This is the body of an animatronic head's lower jaw: it holds the teeth and should look like a gum. Its own weight opens the mouth.

- Datum: middle of the hinge axis, jaw shut.
- Teeth, each side, ahead / off centre in mm: molars 16.5/24 and 28/23, premolar 38.5/20.3, canine 46.5/16, incisors 52.5/10 and 55.5/3.4. Tips are 10.8 mm up. Teeth are 10.5 to 12.5 mm long with tapered roots.
- Hinge bracket: two upright lugs, 0.8 mm thick, outer faces 23.7 mm off centre, reaching 9.5 mm ahead, and from 6 mm below the hinge axis to 4 mm above it. They are level when the jaw is 8° open.
- Hinge bolts: M4, from outside to 21 mm off centre, with nuts 8.1 mm across corners outside the lugs.
- Hangers: inner faces 27.4 mm off centre.
- Pull: a line on a 2 × 12 mm steel pin, right side, about 13 mm from the axis; up to 40 N.
- Ten a year.

Twelve tapered sockets in a curved arch suit printing; a mould would not pay back at ten a year. Resin gives clean sockets and a smooth gum to paint.

The body follows the tooth arch and stands up to 5 mm outside the line of tooth centres at the sides, and about 3.5 mm in front. The teeth reach 2.5 to 4 mm outside their centres: a gum only 2.4 mm outside would leave the sockets open there and show the roots nearly to their ends. As it is, about 0.7 mm of resin or more covers every root. Behind the rear molars the body narrows to 26.6 mm off centre, which keeps it 0.8 mm inside the hangers and clear of the line. Its top runs parallel to the bite, so all teeth stand about 5.4 mm above it and the rest of each is bonded in. Sockets, lug slits and the pin's bore have 0.1 mm for glue all round.

The lugs slide into 1 mm slits from behind. Round pockets of 4.6 mm radius let the gum swing about the fixed nuts, and 5 mm bores clear the bolts.

The pin lies crosswise and stands out at the right for the line's knot. About 7 mm of it is in resin: 40 N / (2 × 7) is about 3 MPa on average. The line pulls about 2 mm outside the gum, so the pressure rises to some 15 MPa where the pin comes out, which resin still stands.

The mouth's floor is hollowed for looks, but the walls stay thick, because weight has to open the jaw.

CAD program (CadQuery, mm):

```python
"""Lower gum, drawn with the jaw 8 degrees open.

The middle of the hinge axis is at (-22.5, 0, 142). The face looks along -x, its right is +y, and z is up.
"""

import math
import cadquery as cq

T = 0.8  # sheet
PITCH = 10
STRIP = 10
NUT_H = 3.2
LUG_PLAY = 0.5  # beside a bent lug that turns
BOND = 0.1  # glue line
PLATE_W = 58
NECK_Y = PLATE_W / 2 - T
HINGE_X, HINGE_Z = -22.5, 142
JAW_Y = NECK_Y - T - NUT_H - LUG_PLAY
JAW_FRONT = 9.5
JAW_DROP = 1
JAW_SHUT = 8
BITE_Z, BITE_GAP = 153, 0.2
ANCHOR_X, ANCHOR_Y, ANCHOR_Z, ANCHOR_D, ANCHOR_L = -34.5, 31, 137, 2, 12  # outer end of the pin that the jaw line is knotted to
TEETH = {
    "Incisor": [(0, 1.2, 1.2), (1.2, 2, 1.9), (3.5, 2.7, 2.4), (6.8, 3.2, 2.5), (9.5, 3.2, 2), (11.4, 3, 1.1), (12, 2.3, 0.5)],
    "Canine": [(0, 1.3, 1.3), (1.2, 2.2, 2.1), (3.5, 3.1, 2.8), (7.2, 3.7, 3.1), (10, 3.4, 2.6), (11.8, 2.2, 1.6), (12.5, 0.9, 0.7)],
    "Premolar": [(0, 1.5, 1.5), (1.2, 2.6, 2.4), (3.5, 3.5, 3.1), (7, 3.9, 3.4), (9.4, 3.7, 3.1), (10.6, 2.8, 2.3), (11, 1.9, 1.5)],
    "Molar": [(0, 2.4, 2.2), (1.2, 3.8, 3.1), (3.2, 4.8, 3.8), (6, 5.2, 4), (8.6, 5, 3.8), (10, 4.2, 3.1), (10.5, 3.2, 2.2)],
}
LOWER_ARCH = [("Molar", -39, 24), ("Molar", -50.5, 23), ("Premolar", -61, 20.3), ("Canine", -69, 16), ("Incisor", -75, 10), ("Incisor", -78, 3.4)]
LOWER_GUM = [(130, 3, -6, -1.4), (132.4, 3.6, -3.2, 1.1), (136.8, 4.8, 1.4, 2.2), (142, 6.3, 3.4, 3.6), (145.4, 7.5, 4, 5), (147.4, 8, 4.2, 4.9)]  # wide enough to cover the roots
JAW_HEEL = [(-21, 135.5), (-28, 131.6), (-38, 128.4), (-21, 125)]
HANGER_ROOM = [(-21, 26.6), (-33, 26.6), (-43, 31.6), (-21, 31.6)]  # in plan; it clears the jaw line too
MOUTH_FLOOR = [(137, 4.5, -16, -13), (139, 5, -10, -8.5), (143, 6.5, -6.5, -6), (149, 8, -4.8, -5)]
SIDES = (-1, 1)


def lean(angle):
    """The direction that leans rearward from upright by angle."""
    return cq.Vector(math.sin(math.radians(angle)), 0, math.cos(math.radians(angle)))


def prism(plane, corners, depth=100):
    return plane.polyline(corners).close().extrude(depth, both=True)


def block(x, y, z):
    """A box between the pairs x, y and z."""
    size = [abs(b - a) for a, b in (x, y, z)]
    return cq.Workplane("XY").box(*size).translate((sum(x) / 2, sum(y) / 2, sum(z) / 2))


def cylinder(at, radius, length):
    """A cylinder along y, centred on at."""
    return cq.Workplane("XZ", origin=at).circle(radius).extrude(length / 2, both=True)


def tooth(kind, grow=0):
    rows = TEETH[kind]
    wires = [
        cq.Workplane("XY", origin=(0, 0, z - rows[-1][0])).ellipse(wide + grow, thick + grow).val()
        for z, wide, thick in rows
    ]
    return cq.Solid.makeLoft(wires)


def tooth_places(arch):
    """Kind and place of each tooth of an arch, with its tip on the bite."""
    line = [(arch[0][1] + PITCH, arch[0][2]), *((x, y) for _, x, y in arch), (arch[-1][1], -arch[-1][2])]
    hinge = cq.Location((HINGE_X, 0, HINGE_Z))
    opened = hinge * cq.Location((0, 0, 0), (0, 1, 0), -JAW_SHUT) * hinge.inverse
    places = []
    for side in SIDES:
        for (kind, x, y), a, b in zip(arch, line, line[2:]):
            plane = cq.Plane(
                origin=(x, side * y, BITE_Z - BITE_GAP),
                xDir=(b[0] - a[0], side * (b[1] - a[1]), 0),
                normal=(0, 0, 1),
            )
            places.append((kind, opened * cq.Location(plane)))
    return places


def arch_body(arch, back, rows):
    """A body that follows an arch of teeth, from its back at x = back."""
    long, wide = back - arch[-1][1], arch[0][2]
    wires = []
    for z, slope, front, sides in rows:
        half = [(0, wide + sides), *(((x - back) * (long + front) / long, y * (wide + sides) / wide) for _, x, y in arch)]
        plane = cq.Plane(origin=(back, 0, z), xDir=lean(90 - slope), normal=lean(-slope))
        outline = cq.Workplane(plane).spline([*half, *((x, -y) for x, y in half[::-1])]).close()
        wires.append(outline.val())
    return cq.Workplane(obj=cq.Solid.makeLoft(wires))


gum = (
    arch_body(LOWER_ARCH, HINGE_X, LOWER_GUM)
    .cut(arch_body(LOWER_ARCH, HINGE_X + 2, MOUTH_FLOOR))
    .cut(prism(cq.Workplane("XZ"), JAW_HEEL))
)
for kind, at in tooth_places(LOWER_ARCH):
    gum = gum.cut(cq.Workplane(obj=tooth(kind, BOND).moved(at)))
for side in SIDES:  # room for the hanger, slit for the bracket, and room for the hinge's nut and bolt
    hinge_end = (HINGE_X, side * (JAW_Y + 4), HINGE_Z)
    gum = (
        gum.cut(prism(cq.Workplane("XY", origin=(0, 0, HINGE_Z)), [(x, side * y) for x, y in HANGER_ROOM]))
        .cut(block(
            (HINGE_X - JAW_FRONT - BOND, HINGE_X + 2),
            (side * (JAW_Y - T - BOND), side * (JAW_Y + BOND)),
            (HINGE_Z - JAW_DROP - STRIP / 2 - BOND, HINGE_Z + STRIP),
        ))
        .cut(cylinder(hinge_end, 4.6, 8))
        .cut(cylinder(hinge_end, 2.5, 15))
    )
gum = gum.cut(cylinder((ANCHOR_X, ANCHOR_Y - ANCHOR_L / 2, ANCHOR_Z), ANCHOR_D / 2 + BOND, ANCHOR_L + 2 * BOND))

result = gum
```
